Along the bottom of a robot's battery hatch runs a hinge, and water must not pass between its knuckles.

Datum: the hinge pin's axis; y inward, z up, hatch shut.
- Fixed leaf: top face at z = −1.5, from the pin inward. Nuts Ø6.3 stand on it, centred at y = 16.
- Knuckles: radius 3.4 about the pin, over a length of 210 mm.
- Moving leaf: inner face at y = −1.5, upright. It swings outward and down through 90° and must come away freely.
- The opening's side posts are 212 mm apart.
- The hatch's foam gasket, glued to the hatch, runs up both sides and across the top. Its side runs are 211 mm apart; this seal is its bottom run.
- The battery slides over the hinge at z = 8.5.
- Splash from outside, 0 to 40 °C, hatch opened about once a shift.
- Needed: 600 a year.

The seal has to stay on the fixed leaf and only touch the moving one, so I give it a foot and an arm. The foot is 7 mm wide and sits between the knuckles and the nuts, from y = 4 to 11, with 1.8 mm left to the nuts. That is the glued face. The arm passes over the knuckles at z = 3.8, 0.4 mm clear of them, and reaches out to y = −3.4 when free. The shut leaf stands at −1.5, so it pushes the tip back 1.9 mm, and that squeeze makes the seal.

The top is at 7.5, which leaves 1 mm under the passing battery. The section is the same all along, so it is an extruded soft foam profile cut to length. At 211.8 mm it just fills the space between the posts, and each end of the arm presses 0.4 mm into the gasket's side run.

The part in CadQuery (millimetres):

```python
"""Hinge seal. The gasket's bottom run: it stands on the fixed leaf, bridges the knuckles and presses on the moving leaf; drawn at its free size."""

import cadquery as cq

DOOR_X = 106
HINGE_SEAL_L = 2 * DOOR_X - 0.2
HINGE_SEAL = [(4, -1.5), (11, -1.5), (11, 7.5), (-3.4, 7.5), (-3.4, 3.8), (4, 3.8)]  # inward and up from the hinge's pin

seal = cq.Workplane("YZ").polyline(HINGE_SEAL).close().extrude(HINGE_SEAL_L / 2, both=True)

result = seal
```
